Two of these posts hold a gauge's dial above a steel bridge plate; 6,000 a year.

- Bridge: 2 mm thick, with a reamed 3.0 mm hole for each post, 11.4 mm either side of the gauge's axis. Nothing may stand out behind it.
- Dial: 1 mm aluminium, its underside 4.0 mm above the bridge's front face, held by an M2 × 4 screw from the front through a 2.4 mm hole.
- A 6 mm wide adjusting lever turns about the gauge's axis on the bridge's face. The posts are its end stops, and it needs at least 110° between them.
- A hairspring reaches 7.4 mm from the axis.
- The post must stay put when the dial screw is tightened or loosened from the front, since its rear can't be reached by then.

The post is a small turned piece with a thread, so free-machining brass, C360, is the natural choice.

Its body is 4.0 mm high, which sets the dial's level. I make it 4.5 mm across. That gives the dial a ring to sit on round its 2.4 mm hole, and leaves the lever 2 × acos((6 + 4.5) / 2 / 11.4) = 125 degrees. The hairspring keeps 1.7 mm of room.

The foot is 2 mm long, flush with the back of the bridge, and 3.03 mm across for a press fit in the 3.0 mm hole. That fit must also keep it from turning with the dial screw. A chamfer leads it in.

The M2 hole runs right through. The screw reaches 3 mm into it, so it ends inside the body.

The model, in CadQuery:

```python
"""Dial pillar."""

import cadquery as cq

press = 0.03
edge = 0.2
dial_z = 47.5
bush_d = 3
bridge_z = 41.5
bridge_t = 2
pillar_d = 4.5
lever_z = bridge_z + bridge_t
bore = 2

result = (
    cq.Workplane("XY")
    .circle(pillar_d / 2)
    .extrude(dial_z - lever_z)
    .faces("<Z")
    .workplane()
    .circle((bush_d + press) / 2)
    .extrude(bridge_t)
    .faces("<Z")
    .edges()
    .chamfer(edge)
    .faces("<Z")
    .workplane()
    .hole(bore)
)
```
